- Job: close the gap where an arm tube leaves the electronics cover of a spraying quadcopter, against dust, pesticide mist and hose water.
- Datum: the tube's axis, where it passes the cover's outer face.
- Tube: 35 mm outside, smooth, fixed, square to the cover's face within 3°.
- Cover: 2.2 mm plastic with a notch that is open downward. The notch is a 40 mm half round above the axis, and below it widens to 41.2 mm at the deck.
- Deck: a flat plate whose top lies 20.5 mm below the axis. Its edge lies 4 mm inside the datum, and a foam strip round it, 4 mm wide and flush with its top, meets the cover.
- The cover is lifted straight up for service and put back many times; the tube stays.
- No load beyond vibration.
- Quantity: 2,400 a year.

The seal has to stay on the tube while the cover comes and goes, so it is a soft ring that grips the tube and fills the notch from inside. EPDM stands up to weather and water-based sprays, and compression moulding suits a thick, simple shape.

The bore is 34 mm, so it stretches by 1 mm over the tube and needs no clamp. The body is moulded 40.4 mm across. The stretch also swells its outside, to about 41.2 mm on the tube. That is 0.6 mm over the notch on each side, a fifth of the 3.2 mm wall, which soft rubber takes. Below the axis it runs on as an apron, down to the deck and 41.6 mm wide there. It widens with the notch, so the cover wedges onto it only in the last 20 mm or so of its travel.

A 47 mm flange outside the cover hides the notch's round edge and throws water off. A short neck beyond it lengthens the grip on the tube.

CAD program (CadQuery, mm):

```python
"""Root collar. Its apron fills the cover's notch down to the deck. From the datum, z runs outward along the tube and y up."""

import cadquery as cq

TUBE_D = 35
ROOT_H = 20.5
NOTCH_D = 40

grip, fill = TUBE_D / 2 - 0.5, NOTCH_D / 2 + 0.2

profile = (
    cq.Sketch()
    .polygon([(0, -6), (fill, -6), (fill, 0.6), (23.5, 0.6), (23.5, 3.5), (20, 6), (19.5, 10), (0, 10), (0, -6)])
    .vertices(cq.selectors.NearestToPointSelector((23.5, 3.5, 0)))
    .fillet(1.5)
    .reset()
    .vertices(cq.selectors.NearestToPointSelector((20, 6, 0)))
    .fillet(2)
    .reset()
)
collar = cq.Workplane("XZ").placeSketch(profile).revolve(360, (0, 0, 0), (0, 1, 0))

apron = (
    cq.Workplane("XY", origin=(0, 0, -6))
    .polyline([(-fill + 0.1, 0), (-fill - 0.6, -ROOT_H), (fill + 0.6, -ROOT_H), (fill - 0.1, 0)])
    .close()
    .extrude(6.6)
    .edges("|Z and <Y")
    .fillet(0.6)
)

bore = cq.Workplane("XY", origin=(0, 0, -6)).circle(grip).extrude(16)

result = collar.union(apron).cut(bore)
```
